In the nose of the robot's bumper is an opening through which a receiver sees the dock's infrared beacon. Please design the window that closes it.

The bumper is PC-ABS. Inside, round the opening, it has a flat land 40 mm wide that lies 3.6 mm behind the outer skin. The datum is the point on that land 0.3 mm below the middle of the opening. There the opening is 30 x 13 mm with round ends, and it widens outward by 9 degrees a side. The land runs at least 10 mm below the datum and 20 mm above it. Behind the land, 5 mm are free at full bumper travel.

The bumper knocks into furniture at 0.3 m/s many times a day, and the window must not get scratched or pushed in. It should look black and hide what is behind it. We need a million a year, fitted from inside.

Infrared must pass and visible light must not, so the window is moulded in black, infrared-clear PC with polished faces. PC also welds to the bumper's PC-ABS, which needs no screws or glue.

It is a plug on a flange. The flange is 37 x 19 mm and 1.4 mm thick. It laps the opening by 3.5 mm at the ends and about 3 mm above and below, which gives the weld its width. The weld alone keeps a knock from pushing the window in. The gate sits on this hidden flange.

The plug is 29.4 x 12.3 mm, with 0.3 mm of play at each end. It sits 0.3 mm above the flange's middle, level with the middle of the opening, and has about 0.35 mm of play above and below. Centred on the flange, it would have barely 0.1 mm left below; 0.35 mm below the flange's middle, it would overlap the opening's lower edge by 0.2 to 0.3 mm at its root, and the flange couldn't lie flat on the land for the weld. The plug stands only 1.4 mm into the opening, so its face stays 2.2 mm behind the skin, where flat furniture can't scrape it. Its sides have 3 degrees of draft.

CAD program (CadQuery, mm):

```python
"""Window. It lies on the land inside the bumper; its origin is on that face."""

import cadquery as cq

WINDOW = (31, 14)

window = cq.Workplane("XY").slot2D(WINDOW[0] + 6, WINDOW[1] + 5).extrude(-1.4)
window = window.union(
    cq.Workplane("XY", origin=(0, 0.3, 0))  # level with the opening's middle
    .slot2D(WINDOW[0] - 1.6, WINDOW[1] - 1.7)
    .extrude(1.4, taper=3)
)

result = window
```
